To change cameras by hand, a mapping drone has a two-part coupling; the lower half stays on the camera, and sixty are needed a year. The datum is its underside, which stands on four 6 mm posts with M3 threads, on a 36 mm circle at 45 degrees to the axes. Their screws go in from above. The upper half offers a 52 mm bore, 11 mm deep, with a flat rim from 53 to 58 mm across and a 3.1 mm slot on the -x side, whose seat is 7.5 mm above the rim. A loose nut stays on this piece: its lip is 3.5 mm thick with a 52.6 mm bore, and its thread, M60 x 1.5, must pass over this piece's shoulder. Up to 3 kg hangs here, and a hard landing makes that about 350 N. Expect dust and damp.

The piece centres, carries and clocks the camera. The first two jobs are round, so it is turned from 6061-T6 bar and anodised, because it slides in an aluminium bore.

The nose is 51.92 mm, 0.08 under the bore before coating, and 10.5 mm long, so it stops short of the bore's end and the shoulder seats. The shoulder is 58 mm across and 3 thick: it bears on the rim, yet passes the nut's thread. Below it a 52 mm neck, 4 mm high, guides the nut's 3.5 mm lip with 0.6 mm of play across, so the nut turns freely.

The inside is a 46 mm cup with a 3 mm floor. It saves mass and gives a screwdriver room at the four 3.4 mm holes. A 24 mm eye opens the middle.

A 3 mm hole on the -x side, 7.5 mm above the shoulder, takes a grooved pin 6 mm long. Pressed outward from the cup, its grooved half grips the 3 mm wall and its plain half becomes the key.

CAD program (CadQuery, mm):

```python
"""Release spigot."""

import cadquery as cq
from math import cos, radians, sin

CLEAR = {2.2: 2.5, 2.5: 2.9, 3: 3.4, 4: 4.5}  # clearance holes by metric thread size
KEY_D = 3


def polar(radius, angle):
    return radius * cos(radians(angle)), radius * sin(radians(angle))


def circle_of(radius, count, start=0):
    return [polar(radius, start + 360 * k / count) for k in range(count)]


RELEASE_D = 66
RELEASE_BORE = 52
RELEASE_FLANGE = 3
RELEASE_NOSE = 10.5
RELEASE_LIP_D = 58
RELEASE_NECK = 4
RELEASE_CUP = 46
RELEASE_EYE = 24
RELEASE_KEY = 7.5
RELEASE_XY = circle_of(18, 4, 45)

RELEASE_FACE = RELEASE_NECK + RELEASE_FLANGE
RELEASE_SPIGOT_L, RELEASE_FIT = RELEASE_FACE + RELEASE_NOSE, RELEASE_BORE - 0.08
RELEASE_SPIGOT_OUT = [(RELEASE_BORE / 2 - 0.5, 0), (RELEASE_BORE / 2, 0.5), (RELEASE_BORE / 2, RELEASE_NECK), (RELEASE_LIP_D / 2, RELEASE_NECK), (RELEASE_LIP_D / 2, RELEASE_FACE),
                      (RELEASE_FIT / 2, RELEASE_FACE), (RELEASE_FIT / 2, RELEASE_SPIGOT_L - 0.5), (RELEASE_FIT / 2 - 0.5, RELEASE_SPIGOT_L)]
RELEASE_SPIGOT_IN = [(RELEASE_EYE / 2, 0), (RELEASE_EYE / 2, RELEASE_FLANGE), (RELEASE_CUP / 2, RELEASE_FLANGE), (RELEASE_CUP / 2, RELEASE_SPIGOT_L)]

spigot = (
    cq.Workplane("XZ")
    .polyline(RELEASE_SPIGOT_OUT + RELEASE_SPIGOT_IN[::-1])
    .close()
    .revolve(360, (0, 0, 0), (0, 1, 0))
)
key_hole = (
    cq.Workplane("YZ", origin=(0, 0, RELEASE_FACE + RELEASE_KEY))
    .circle(KEY_D / 2)
    .extrude(-RELEASE_D)
)
screw_holes = (
    cq.Workplane("XY")
    .pushPoints(RELEASE_XY)
    .circle(CLEAR[3] / 2)
    .extrude(RELEASE_FLANGE)
)

result = spigot.cut(key_hole).cut(screw_holes)
```
